Design the ring that carries the wheels of one snake-robot link and joins the joints before and behind it. Datum: spine axis, wheel plane z = 0, forward positive.

- Eight free wheels, 15 mm across, 7.8 mm over their bosses. Axles 2.5 × 14 mm, tangent to a 36 mm radius, every 45°; a knurl at one end, 2.7 mm across and 2.7 mm long, grips one lug.
- Front: servo cradle, 39.6 × 39 mm, seats at z = 14 and centres by a 16.4 × 8.8 mm slot.
- Rear: bracket, 50 × 28 mm, reaches 26 mm to one side of the axis and 24 mm to the other, seats at z = 11.5 and centres by the same slot. Four M3 screws on a 16 mm square clamp both; a servo lead passes through the centre.
- A board, 45 × 37 mm with 16 × 53 mm tongues, enters from behind. The tongues are centred; the rest lies 1 mm to one side, like the bracket. The plug's socket, 14.5 × 5.5 mm, stands on one tongue and reaches z = 13.9.
- A latching plug, 21 × 5.5 mm, enters from the front, 23.5 mm off axis. Its barbs hook at z = 16.

Keep within z = ±20. Loads: 27 N on one wheel, 3 N m across the screwed face. Grit. 140 a year; tooling pays only above 1,000.

At 140 a year a mould is out, and the lugs, pocket and latch port point in different directions. I print it in PA12 powder, then ream the axle holes and spacer seats.

The shell is 68 mm across, 36 mm long and 2 mm thick. Paired lugs, each 2.8 mm thick, stand 8.4 mm apart and leave 0.3 mm beside each wheel boss. At 27 N the axle presses on them with 27 / (2 × 2.8 × 2.5) = 1.9 MPa. Wheels stand 3 mm beyond the lugs.

The 2.5 mm web has four 4.95 mm seats for pressed-in 5 mm metal spacers, so the M3 screws don't squeeze nylon that would creep. A hollow pilot, 16 × 8.4 mm, centres the bracket and the cradle, and passes the lead. The front pocket leaves 0.5 mm round the cradle.

The rear opening is 62 mm across with flats 39 mm apart, notched for the board's tongues. Four 2.5 mm holes drain the rim.

CAD program (build123d, mm):

```python
"""Collar."""

from build123d import *

COLLAR_D, COLLAR_W, COLLAR_EDGE, WALL = 68, 36, 1.5, 2
FACE = COLLAR_W / 2
MOUTH_D, MOUTH_FLATS, MOUTH_R = 62, 39, 6  # rear opening for the bracket and the board
MOUTH_NOTCH = (18, 55, 2)  # passes the board's two tongues
DRAIN_D, DRAIN_AT = 2.5, -11  # four small holes in the rim, midway between wheels
WHEELS, WHEEL_R = 8, 36
WHEEL_D = 15
LUG_R, LUG_FOOT, LUG_GAP, WINDOW_R = 4.5, 13, 8.4, 1.2
PIN_D, PIN_L = 2.5, 14  # in a reamed hole of its own size
RIB = 1.5
WEB_FRONT, WEB = 14, 2.5
WEB_BACK = WEB_FRONT - WEB
BOLTS = 16
LEAD_WINDOW, PILOT, PILOT_HOLE, PILOT_H = (13.6, 6, 0.8), (16, 8.4, 2), (16.4, 8.8, 2.2), 1.4
SPACER_SEAT = 4.95
PORT_W = 21.4
PORT_SPAN = (19.5, 26.6)
CATCH_ROOM = 25
SERVO_W = 35.6
SERVO_H = 35.5
THIN = 1.5
SHIM = 0.5  # the servo's play in its cradle, filled by a shim
CRADLE_H, CRADLE_W = SERVO_H + SHIM + 2 * THIN, SERVO_W + 1 + 2 * THIN  # the cradle's outside, along y and along x
POCKET, POCKET_R = (CRADLE_W + 1, CRADLE_H + 1), 4  # the cradle's room
LEAD_IN = 0.3
BOLT_SPOTS = [(x * BOLTS / 2, y * BOLTS / 2) for x in (-1, 1) for y in (-1, 1)]


def link_face(bolt_d, window=PILOT_HOLE):
    """The web's four screw holes and its central window."""
    with BuildSketch() as holes:
        RectangleRounded(*window)
        with Locations(BOLT_SPOTS):
            Circle(bolt_d / 2)
    return holes.sketch


def port_opening(width):
    """For the latching plug, on the -y side."""
    with BuildSketch() as opening:
        with Locations((0, -sum(PORT_SPAN) / 2)):
            RectangleRounded(width, PORT_SPAN[1] - PORT_SPAN[0], 0.5)
    return opening.sketch


outer = COLLAR_D / 2
with BuildPart() as collar:
    Cylinder(outer, COLLAR_W)
    fillet(collar.edges().filter_by(GeomType.CIRCLE), COLLAR_EDGE)
    Cylinder(outer - WALL, COLLAR_W - 2 * WALL, mode=Mode.SUBTRACT)
    with BuildSketch(Plane.XY.offset(-FACE)) as mouth:
        Circle(MOUTH_D / 2)
        Rectangle(COLLAR_D, MOUTH_FLATS, mode=Mode.INTERSECT)
        fillet([v for v in mouth.vertices() if abs(v.Y) > 1], MOUTH_R)
        RectangleRounded(*MOUTH_NOTCH)
    extrude(amount=WALL, mode=Mode.SUBTRACT)
    # the cradle's pocket, whose floor is the web
    with BuildSketch(Plane.XY.offset(WEB_BACK)):
        RectangleRounded(POCKET[0] + 2 * RIB, POCKET[1] + 2 * RIB, POCKET_R + RIB)
    extrude(amount=FACE - WEB_BACK)
    with BuildSketch(Plane.XY.offset(WEB_FRONT)):
        RectangleRounded(*POCKET, POCKET_R)
    extrude(amount=FACE - WEB_FRONT, mode=Mode.SUBTRACT)
    with BuildSketch(Plane.XY.offset(WEB_BACK - PILOT_H)):
        RectangleRounded(*PILOT)
    extrude(amount=WEB + 2 * PILOT_H)
    chamfer([e for e in collar.edges() if abs(abs(e.center().Z - WEB_BACK - WEB / 2) - WEB / 2 - PILOT_H) < 0.01], LEAD_IN)
    extrude(Plane.XY.offset(FACE) * link_face(SPACER_SEAT, LEAD_WINDOW), amount=-FACE, mode=Mode.SUBTRACT)
    # port for the latching plug, whose barbs catch behind the front wall; the wider room below also takes its socket
    extrude(Plane.XY.offset(FACE) * port_opening(PORT_W), amount=-WALL, mode=Mode.SUBTRACT)
    extrude(Plane.XY.offset(FACE - WALL) * port_opening(CATCH_ROOM), amount=WEB_BACK + WALL - FACE, mode=Mode.SUBTRACT)
    with Locations([Rot(0, 0, middle + side * 180 / WHEELS) * Pos(outer, 0, DRAIN_AT) for middle in (90, 270) for side in (-1, 1)]):
        Cylinder(DRAIN_D / 2, 3 * WALL, rotation=(0, 90, 0), mode=Mode.SUBTRACT)
    # eight wheel stations: two lugs, a window between them, the pin's hole
    with BuildPart(mode=Mode.PRIVATE) as lugs:
        with BuildSketch(Plane.XZ):
            with BuildLine():
                foot = outer - WALL + 0.4
                crown = CenterArc((WHEEL_R, 0), LUG_R, -65, 130)
                Polyline(crown @ 1, (foot, LUG_FOOT / 2), (foot, -LUG_FOOT / 2), crown @ 0)
            make_face()
        extrude(amount=PIN_L / 2, both=True)
    with PolarLocations(0, WHEELS):
        add(lugs.part)
    with BuildPart(mode=Mode.PRIVATE) as window:
        Box(WHEEL_D, LUG_GAP, WHEEL_D + 1)
        fillet(window.edges().filter_by(Axis.X), WINDOW_R)
    with PolarLocations(WHEEL_R, WHEELS):
        add(window.part, mode=Mode.SUBTRACT)
        Cylinder(PIN_D / 2, PIN_L, rotation=(90, 0, 0), mode=Mode.SUBTRACT)

result = collar.part
```
